A robot carries wafers on thin ceramic vacuum blades. Each blade's root is clamped in a hand and must be levelled there without straining the ceramic or disturbing its vacuum joint. A backing piece between root and hand is needed, the same for both hands.

Datum: middle of the root's rear edge, y toward the tip, z from the hand toward the blade.
- Root: 47 mm wide, flat, with a 2.5 mm vacuum port at (0, 19).
- Four M3 clamp screws pass through at x ±16, y 8 and 30.
- Four M3 levelling screws push from the hand at x ±11, y 8 and 30.
- A 3 mm pin passes through at (-10, 19) in one hand and at (-17, 19) in the other.
- A barb fitting with a 2.5 mm long M3 thread joins the port from the hand's side.
- The seat is 47.2 mm wide and open in front. It leaves 3.5 mm for the piece and its levelling travel.
- Load: 10 N at y = 328.
- 400 a year.

The levelling screws must not press on bare ceramic, so a steel plate spreads their force. It is milled from 304 flat bar and faced on both sides, because the blade is clamped to it.

The plate is 47 × 38 mm and 3 mm thick, which leaves 0.5 mm of the 3.5 mm for levelling. Beyond the clamping force, the load puts up to 10 × 320 / 22 = 145 N on one pair of screws, about 73 N each. They push on solid plate, nearly 2 mm clear of the clamp holes.

The vacuum joint moves with the plate. An O-ring of 4 × 1 mm sits in a seat 6.2 mm wide and 0.75 mm deep round the port, so the blade squeezes it by a quarter. The barb screws into the same hole from behind. Levelling therefore never changes the squeeze.

Clamp screws and pins pass through 3.4 mm holes. Both pin positions are drilled, so one plate serves either hand.

The part in OpenSCAD (millimetres):

```openscad
// Blade shoe. Backs the blade's root over the jack screws, and carries its O-ring and barb,
// so that levelling leaves the seal alone. z = 0 is the face toward the hand; the blade's
// root lies on the top face, z = 3

$fn = 96;
eps = 0.01;

M3 = 3;
M3_CLEAR = 3.4;
BLADE_W = 47;
BLADE_PORT = 19;
BLADE_SCREWS = [for (i = [1, -1], j = [1, -1]) [i * 16, 19 + j * 11]];
SHOE_T = 3;
BLADE_KEYS = [[-10, BLADE_PORT], [-17, BLADE_PORT]];  // a pin lets each blade into its own hand only, pads up
O_RING_SEAT = [6.2, 0.75];  // diameter, depth

port = [[0, BLADE_PORT]];

// Holes sunk from the top face.
module drilled(places, d, depth) {
    for (p = places)
        translate([p[0], p[1], SHOE_T - depth])
            cylinder(d = d, h = depth + eps);
}

module plate(x, y, r) {
    offset(r = r)
        offset(delta = -r)
            translate([x[0], y[0]])
                square([x[1] - x[0], y[1] - y[0]]);
}

module root_plan() {
    plate([-BLADE_W / 2, BLADE_W / 2], [0, 2 * BLADE_PORT], 4);
}

difference() {
    linear_extrude(SHOE_T) root_plan();
    drilled(concat(BLADE_SCREWS, BLADE_KEYS), M3_CLEAR, SHOE_T + eps);
    drilled(port, M3, SHOE_T + eps);
    drilled(port, O_RING_SEAT[0], O_RING_SEAT[1]);
}
```
